A brake caliper has to be held on the inner face of a vehicle's wheel carrier, which is of painted aluminium. Sizes run from the wheel's axis. A fixed 35 mm axle end comes through the carrier and 9 mm out of its face, with two 10 mm wide keys that stand out to 41 mm across, fore and aft; an M30 nut goes on the thread beyond and must bear on the part, not on the axle's shoulder. The carrier has an M10 thread 52 mm above the axis. The caliper's two M10 threads lie 100 mm to one side, 48 mm above and below the axis, level with the carrier's face. Between them its round housing, 46 mm across and centred at 112 mm, points inward. Braking makes 450 N·m. The brake hose needs a hold near 54 mm to the side and 50 mm up. Wet and salty; 240 a year.

The torque has to get from the caliper's screws into the carrier, and clamping does it. With 100 kN under the axle nut at a mean radius of 21 mm, and 30 kN under the M10 screw at 52 mm, a friction of 0.15 holds 315 + 234 = 549 N·m, against 450. That needs a hard plate that doesn't settle, so it is S355, 10 mm thick and zinc plated. It also needs bare faces on the carrier: paint under the plate, or on the outer face where the nut draws the axle's collar against the carrier, would creep and let the clamping go, and there is only 22% in hand. So the carrier's designer is asked to mask both places before painting: the inner face over its full width, from 32 mm below the axis to 70 mm above it, at least 1 mm past the plate's edges, and on the outer face a ring 46 mm across round the axle. What the plate's edges and rounded corners leave bare is touched up with paint after assembly.

The centre hole is 35.5 mm with a slot for the keys. They only set the plate's angle, since they would be overloaded if they took the torque alone.

The outline comes from the laser. Two lugs reach out to the caliper, and a recess 60 mm high between them clears its housing by at least 7 mm. An M5 thread right through takes the hose clip from either face, so one plate serves all four corners when turned over.

CAD program (build123d, mm):

```python
"""Caliper plate."""

import math
from collections import namedtuple
from build123d import *

PITCH = {3: 0.5, 4: 0.7, 5: 0.8, 6: 1, 8: 1.25, 10: 1.5, 12: 1.75}
CORE = {3: 2.5, 4: 3.3, 5: 4.2, 6: 5, 8: 6.8, 10: 8.5, 12: 10.2}  # tap drills
CLEAR = {3: 3.4, 4: 4.5, 5: 5.5, 6: 6.6, 8: 9, 10: 11, 12: 13}
TAPER = 1 / 10  # of a tapered hole, on its diameter
PZ = (0, 0, 1)
NZ = (0, 0, -1)
Drilled = namedtuple("Drilled", "at along d depth kind", defaults=["plain"])
PLATE_CLIP_AT = (54, 50)  # the hose clip's thread, from the wheel's axis
CALIPER_PLATE_T, CALIPER_LUG, CALIPER_PEG = 10, (100, 48), 52
STUB_D = 35
STUB_KEY = (10, 8, 32)


def drill(holes):
    """Cuts a list of holes into the piece that is being built. Threads are plain, at their major diameter."""
    tools = []
    for hole in holes:
        mouth = Plane(hole.at, z_dir=hole.along)
        if hole.kind == "taper":
            tools.append(Solid.make_cone(hole.d / 2, (hole.d - TAPER * hole.depth) / 2, hole.depth, mouth))
        else:
            tools.append(Solid.make_cylinder(hole.d / 2, hole.depth, mouth))
        if hole.kind == "tapped":
            tools.append(Solid.make_cylinder(CORE[hole.d] / 2, 3 * PITCH[hole.d], mouth.offset(hole.depth)))
        if hole.kind == "sunk":
            tools.append(Solid.make_cone(hole.d, hole.d / 2, hole.d / 2, mouth))
    add(tools, mode=Mode.SUBTRACT)


def outline(points, plane=Plane.XY):
    """A closed outline through points; a third number rounds that corner."""
    corners = [Vector(*p[:2]) for p in points]
    radii = [p[2] if len(p) > 2 else 0 for p in points]
    ends, edges = [], []
    for k, (corner, radius) in enumerate(zip(corners, radii)):
        back, on = (corners[k - 1] - corner).normalized(), (corners[(k + 1) % len(corners)] - corner).normalized()
        half = math.acos(max(-1, min(1, back.dot(on)))) / 2
        reach = radius / math.tan(half) if radius else 0
        middle = corner + (back + on).normalized() * (radius / math.sin(half) - radius) if radius else None
        ends.append((corner + back * reach, middle, corner + on * reach))
    for k, (start, middle, end) in enumerate(ends):
        if (start - ends[k - 1][2]).length > 1e-6:
            edges.append(Edge.make_line(ends[k - 1][2], start))
        if middle is not None:
            edges.append(Edge.make_three_point_arc(start, middle, end))
    face = Face(Wire(edges))
    return plane.from_local_coords(face if face.normal_at().Z > 0 else -face)


HUB_KEYWAY = 3.3
PLATE_CLIP_HOLE = Drilled((*PLATE_CLIP_AT, CALIPER_PLATE_T), NZ, 5, CALIPER_PLATE_T, "through")


def caliper_plate_blank():
    x, y = CALIPER_LUG
    with BuildSketch() as blank:
        add(outline([(-32, -30, 16), (30, -30, 20), (x - 20, -y - 16, 20), (x + 16, -y - 16, 14), (x + 16, -y + 16, 14), (x - 18, -y + 18, 12), (x - 18, y - 18, 12), (x + 16, y - 16, 14), (x + 16, y + 16, 14),
                     (20, CALIPER_PEG + 16, 20), (-32, CALIPER_PEG + 16, 20)]))
        Circle((STUB_D + 0.5) / 2, mode=Mode.SUBTRACT)
        RectangleRounded(STUB_D + 2 * HUB_KEYWAY + 1, STUB_KEY[0] + 0.3, 0.5, mode=Mode.SUBTRACT)  # the stub's keys clock it
        with Locations((0, CALIPER_PEG), (x, y), (x, -y)):
            Circle(CLEAR[10] / 2, mode=Mode.SUBTRACT)
    return blank.face()


with BuildPart() as carrier:
    extrude(caliper_plate_blank(), amount=CALIPER_PLATE_T, dir=PZ)
    drill([PLATE_CLIP_HOLE])

result = carrier.part
```
